Tub for two water tanks at the top of a robot's station, above mains parts. Datum: station's middle (X), front (Y), ground (Z), mm.
- Tanks: 146 × 172 × 228, 5 kg full, centred at (±76,126), standing at Z 308. Each has a 14 mm valve underneath at (±76,181), 6 proud, opened by a push from below; hoses are 4 × 6.
- Level switches outside the tub must come within a few mm of the tanks' outer sides at Y 126, up to Z 500.
- Four posts carry it at Z 295: (−150,96) (−128,212) (88,222) (152,168), 3.5 screws from below.
- Outer shell: 334 × 252 inside. Rear screws 3.5 at (±92, Z 569.7). Between X ±143 its back ends at Z 578.6, to clear the hinges.
- Front cover: 2.9 screws at (±70, Z 297), seat at Y 21; lugs under Z 573 at (±70, Y 8.5), 2.2 screws from above.
- Lid: 3 mm hinge pins at Y 254, Z 583.5, about X ±80.
- No spill may pass. 300,000 a year.

Spills must not reach the mains below, so tub and flange are one ABS injection moulding with 3 mm walls. The floor opens only at the valve seats. The flange lies level and ends 0.3 mm short of the shell and the front cover, so water slopped on it would run down that gap to the mains. A 3 mm bead of neutral-cure silicone therefore closes the edge all round, and covers the heads of both lug screws, before the lid goes on. Along the back it stays 2.5 mm high, as the shell ends 2.6 mm above the flange there. No nozzle reaches behind the six hinge knuckles once the shell is on, so there the flange's rear edge gets its silicone just before the shell is pushed against it. Whoever takes off the shell or the front cover has to cut the bead, and must lay a new one.

Each seat is a 14.4 mm socket with a hollow spike that pushes the tank's valve open. A barbed spigot beneath takes the hose, so water goes straight into it.

Four bosses reach down to the posts and carry the 100 N of both full tanks. A rib 20 mm high along the middle guides the tanks apart.

The tub is 314 mm wide inside at its rim, too wide for the level switches. A hollow pilaster on each side brings the wall to about 2 mm from the tank.

The flange at Z 573 to 576 fills the shell's plan and stiffens the rim. It carries three hinge knuckles on each side and the holes for the front cover's lugs. Slides form the hinges, the level screw holes, the front cover's bosses, which hang on narrower webs, and the spigots' barbs, whose shoulders stand out 0.2 mm; everything else draws upright.

CAD program (FreeCAD, mm):

```python
"""Tank well. The tub in which both tanks stand; its flange carries the lid's hinges"""

import FreeCAD as App
import Part
from FreeCAD import Vector
from math import copysign, radians, sin, tan

DRAFT = 0.6
HINGE_PRESS = 0.04
BARB = 0.2  # on a hose spigot
SPRUE_D = 4.4  # the stub that a sprue leaves on a hidden face
GATE_RELIEF, DIMPLE_D = 0.6, 8  # a gap, a groove or a dimple clears the vestige of a neighbour's gate
PILOT = {2.2: 1.75, 2.9: 2.3, 3.5: 2.8}
CLEAR = {2: 2.3, 2.2: 2.5, 2.9: 3.3, 3: 3.3, 3.5: 3.9}
BOSS = {2.2: 4.8, 2.9: 6.2, 3.5: 7.4}
PIN_D = 3
DOCK_W = 340
DOCK_D = 258
DOCK_R = 62
DOCK_WALL = 3
DOCK_SEAM_Y = 66
INSET = DOCK_WALL + 0.3
SHEET = 3  # the wall of the inner mouldings
BAY_Z = 143
PLATFORM_Z = 12
DECK_POSTS = [(-150, 96), (-128, 212), (88, 222), (152, 168)]
MID_TOP = BAY_Z + SHEET
SHELL_SCREW_X, SHELL_SCREW_ZS = 92, (PLATFORM_Z + 3.7, MID_TOP + 3.7, 569.7)
WELL_Z, WELL_TOP, WELL_HALF, WELL_Y, WELL_R = 305, 576, 160, (14, 238), 52
WELL_BOSS_Z = WELL_Z - 10
WELL_FLOOR = WELL_Z + SHEET
FRONT_SCREW_X = 70
FRONT_SCREW_Y = 21
FRONT_SCREW_Z = 297
FRONT_LUG_Y = 8.5
CAN_X = 76
CAN_Y = 126
CAN_VALVE_Y = 55
VALVE_D = 14
SPIGOT_D = 4.6
PILASTER_X, PILASTER_W, PILASTER_R, PILASTER_TOP = 148.8, 26, 3.5, 520  # it brings the well's wall, and a reed switch, close to each tank's float
LID_AXIS_Y = 254
LID_AXIS_Z = 583.5
LID_HINGE_X = 80
LID_LUG_R = 3.7
LID_NOTCH_Z = 578.7
WELL_LUG_W = 24
KNUCKLE_W = 4.4
LID_PIN_L = 40


def taper(length, draft=DRAFT):
    """What one wall loses to draft over that length."""
    return length * tan(radians(draft))


def discs(d, places, z0, z1, draft=0):
    """Round pins from z0 to z1; they narrow by the draft on their way."""
    height, way = abs(z1 - z0), Vector(0, 0, copysign(1, z1 - z0))
    if draft:
        return [Part.makeCone(d / 2, d / 2 - taper(height, draft), height, Vector(x, y, z0), way) for x, y in places]
    return [Part.makeCylinder(d / 2, height, Vector(x, y, z0), way) for x, y in places]


def polygon(points, z, r=0):
    """A polygon with its corners rounded by r; a third number gives one corner a radius of its own."""
    corners = [Vector(p[0], p[1], z) for p in points]
    spans = []
    for i, p in enumerate(points):
        here = corners[i]
        radius = p[2] if len(p) > 2 else r
        if not radius:
            spans.append((here,))
            continue
        a = (corners[i - 1] - here).normalize()
        b = (corners[(i + 1) % len(corners)] - here).normalize()
        half = a.getAngle(b) / 2
        reach = radius / tan(half)
        middle = here + (a + b).normalize() * (radius / sin(half) - radius)
        spans.append((here + a * reach, middle, here + b * reach))
    edges = []
    for i, span in enumerate(spans):
        if len(span) == 3:
            edges.append(Part.Arc(*span).toShape())
        edges.append(Part.LineSegment(span[-1], spans[(i + 1) % len(spans)][0]).toShape())
    return Part.Wire(edges)


def rect(x0, x1, y0, y1, z, r=0):
    return polygon([(x0, y0), (x1, y0), (x1, y1), (x0, y1)], z, r)


def pad(x0, x1, y0, y1, z0, z1, r=0):
    """A block from height z0 to z1 with upright corners rounded by r; it narrows by the draft on its way."""
    t = taper(abs(z1 - z0))
    end = rect(x0 + t, x1 - t, y0 + t, y1 - t, z1, r - t if r else 0)
    return Part.makeLoft([rect(x0, x1, y0, y1, z0, r), end], True, True)


def spigots(d, places, z0, z1):
    """Hose spigots from z0 to z1, each with a barb at its end."""
    return discs(d, places, z0, z1) + discs(d + 2 * BARB, places, z1 - copysign(2.5, z1 - z0), z1, 4)


def pilots(screw, places, z0, z1):
    """Holes for tapping screws, with draft about their mean size."""
    return discs(PILOT[screw] + taper(abs(z1 - z0)), places, z0, z1, DRAFT)


def tower_plan(inset, z):
    """Widest at the seam, so that shell and front both draw off it."""
    half, r = DOCK_W / 2 - inset, DOCK_R - inset
    front, rear = half - taper(DOCK_SEAM_Y - inset), half - taper(DOCK_D - inset - DOCK_SEAM_Y)
    return polygon([(-front, inset, r), (front, inset, r), (half, DOCK_SEAM_Y), (rear, DOCK_D - inset, r), (-rear, DOCK_D - inset, r), (-half, DOCK_SEAM_Y)], z)


REAR_FACE = DOCK_D - DOCK_WALL
FRONT_TABS = [(side * FRONT_SCREW_X, FRONT_SCREW_Z) for side in (1, -1)]
FRONT_LUGS = [(side * FRONT_SCREW_X, FRONT_LUG_Y) for side in (1, -1)]
FLANGE_Z = WELL_TOP - SHEET


def hinge_lug(x, width, foot_z, behind):
    """A lug round the lid's axis that stands on a face at foot_z; its foot reaches so far behind the axis."""
    r, x0 = LID_LUG_R, x - width / 2
    points = [(LID_AXIS_Y - r, LID_AXIS_Z), (LID_AXIS_Y + r, LID_AXIS_Z), (LID_AXIS_Y + behind, foot_z), (LID_AXIS_Y - r - 10, foot_z)]
    foot = Part.Face(Part.makePolygon([Vector(x0, y, z) for y, z in points + points[:1]])).extrude(Vector(width, 0, 0))
    eye = Part.makeCylinder(r, width, Vector(x0, LID_AXIS_Y, LID_AXIS_Z), Vector(1, 0, 0))
    return eye.fuse(foot).removeSplitter()


def rear_boss(x, z, floor_z):
    """A boss hung under a floor, for a screw that comes through the shell's back."""
    r, y = BOSS[3.5] / 2, REAR_FACE
    arc = Part.Arc(Vector(x - r, y, z), Vector(x, y, z - r), Vector(x + r, y, z)).toShape()
    sides = Part.makePolygon([Vector(x + r, y, z), Vector(x + r + 0.1, y, floor_z), Vector(x - r - 0.1, y, floor_z), Vector(x - r, y, z)])
    boss = Part.Face(Part.Wire([arc] + sides.Edges)).extrude(Vector(0, -12, 0))
    return boss.cut(Part.makeCylinder(PILOT[3.5] / 2, 11, Vector(x, y, z), Vector(0, -1, 0)))


def front_tab(x, z):
    """A boss under the well's floor, on a thin web, for a screw that comes through the front."""
    length, y0 = 9, FRONT_SCREW_Y + 9
    boss = Part.makeCone(BOSS[2.9] / 2, BOSS[2.9] / 2 - taper(length), length, Vector(x, y0, z), Vector(0, -1, 0))
    ends = []
    for y, t in ((y0, 0), (FRONT_SCREW_Y, taper(length))):
        points = [(x - 1.2 + t, z), (x + 1.2 - t, z), (x + 1.3 - t, WELL_Z + 1), (x - 1.3 + t, WELL_Z + 1)]
        ends.append(Part.makePolygon([Vector(px, y, pz) for px, pz in points + points[:1]]))
    return boss.fuse(Part.makeLoft(ends, True, True)).removeSplitter()


CAN_PLACES = [(side * CAN_X, CAN_Y) for side in (1, -1)]
VALVE_SEATS = [(x, y + CAN_VALVE_Y) for x, y in CAN_PLACES]


def pilasters(inset, z0, z1):
    return [pad(*sorted((side * (PILASTER_X + inset), side * DOCK_W)), CAN_Y - PILASTER_W / 2 + inset, CAN_Y + PILASTER_W / 2 - inset, z0, z1, PILASTER_R) for side in (1, -1)]


def well_room():
    room = pad(-WELL_HALF + SHEET, WELL_HALF - SHEET, WELL_Y[0] + SHEET, WELL_Y[1] - SHEET, WELL_TOP, WELL_FLOOR, WELL_R - SHEET)
    room = room.cut(pilasters(0, WELL_Z, PILASTER_TOP))
    # the floor's outline, and the upright corners between the pilasters and the wall
    below = []
    for edge in room.Edges:
        c = edge.CenterOfMass
        corner = abs(c.x) > PILASTER_X + PILASTER_R + 1 and abs(c.y - CAN_Y) < PILASTER_W / 2
        if c.z < WELL_FLOOR + 0.1 or (corner and c.z < PILASTER_TOP - 1):
            below.append(edge)
    return room.makeFillet(SHEET / 2, below)


# a bead of silicone seals its edge to the shell and the front cover
well = Part.Face(tower_plan(INSET, FLANGE_Z)).extrude(Vector(0, 0, SHEET))
well = well.fuse(pad(-WELL_HALF, WELL_HALF, *WELL_Y, FLANGE_Z, WELL_Z, WELL_R)).removeSplitter()

# the corner between the tub and the underside of its flange
under_flange = []
for edge in well.Edges:
    b = edge.BoundBox
    inside = b.XMin > -WELL_HALF - 1 and b.XMax < WELL_HALF + 1 and b.YMin > WELL_Y[0] - 1 and b.YMax < WELL_Y[1] + 1
    if inside and abs(edge.CenterOfMass.z - FLANGE_Z) < 0.01:
        under_flange.append(edge)
well = well.makeFillet(SHEET / 2, under_flange)

well = well.fuse([rear_boss(side * SHELL_SCREW_X, SHELL_SCREW_ZS[2], FLANGE_Z + 0.5) for side in (1, -1)]).removeSplitter()
well = well.cut(well_room())
well = well.cut(pilasters(SHEET, WELL_Z, PILASTER_TOP - SHEET))
well = well.fuse(pad(-1.1, 1.1, 30, 222, WELL_FLOOR, WELL_FLOOR + 20)).removeSplitter()

well = well.fuse(discs(BOSS[3.5] + 2 * taper(WELL_Z - WELL_BOSS_Z), DECK_POSTS, WELL_Z, WELL_BOSS_Z, DRAFT)).removeSplitter()
well = well.cut(pilots(3.5, DECK_POSTS, WELL_BOSS_Z, WELL_BOSS_Z + 11))

well = well.fuse(discs(VALVE_D + 5, VALVE_SEATS, WELL_Z, WELL_Z - 7, DRAFT)).removeSplitter()
well = well.fuse(spigots(SPIGOT_D, VALVE_SEATS, WELL_Z - 7, WELL_Z - 15)).removeSplitter()
well = well.fuse(discs(SPRUE_D, [(0, 140)], WELL_Z, WELL_Z - 15, DRAFT)).removeSplitter()
well = well.cut(discs(DIMPLE_D, CAN_PLACES, WELL_FLOOR, WELL_FLOOR - GATE_RELIEF))
well = well.cut(discs(VALVE_D + 0.4, VALVE_SEATS, WELL_FLOOR, WELL_Z - 4.6, DRAFT))
well = well.fuse(discs(VALVE_D / 2 - 0.1, VALVE_SEATS, WELL_Z - 4.6, WELL_Z + 2, DRAFT)).removeSplitter()  # hollow spikes that open the tanks' valves
well = well.cut(discs(4, VALVE_SEATS, WELL_Z + 2, WELL_Z - 5.5))
well = well.cut(discs(2.8, VALVE_SEATS, WELL_Z, WELL_Z - 15))

for x, z in FRONT_TABS:
    well = well.fuse(front_tab(x, z)).removeSplitter()
    well = well.cut(Part.makeCylinder(PILOT[2.9] / 2, 9, Vector(x, FRONT_SCREW_Y, z), Vector(0, 1, 0)))
    lugs = [hinge_lug(copysign(LID_HINGE_X, x) + way * (WELL_LUG_W - KNUCKLE_W) / 2, KNUCKLE_W, WELL_TOP - 0.5, 0.6) for way in (-1, 0, 1)]
    well = well.fuse(lugs).removeSplitter()

well = well.cut(Part.makeBox(2 * DOCK_W, DOCK_D + 5 - (REAR_FACE - 0.3), LID_NOTCH_Z + 0.4 - (WELL_TOP - 1), Vector(-DOCK_W, REAR_FACE - 0.3, WELL_TOP - 1)))
well = well.cut(discs(CLEAR[2.2], FRONT_LUGS, FLANGE_Z, WELL_TOP))
well = well.cut(discs(5, FRONT_LUGS, WELL_TOP, WELL_TOP - 1))
well = well.cut(Part.makeCylinder((PIN_D - HINGE_PRESS) / 2, 2 * (LID_HINGE_X + LID_PIN_L), Vector(-LID_HINGE_X - LID_PIN_L, LID_AXIS_Y, LID_AXIS_Z), Vector(1, 0, 0)))

result = well.removeSplitter()
Part.show(result)
```
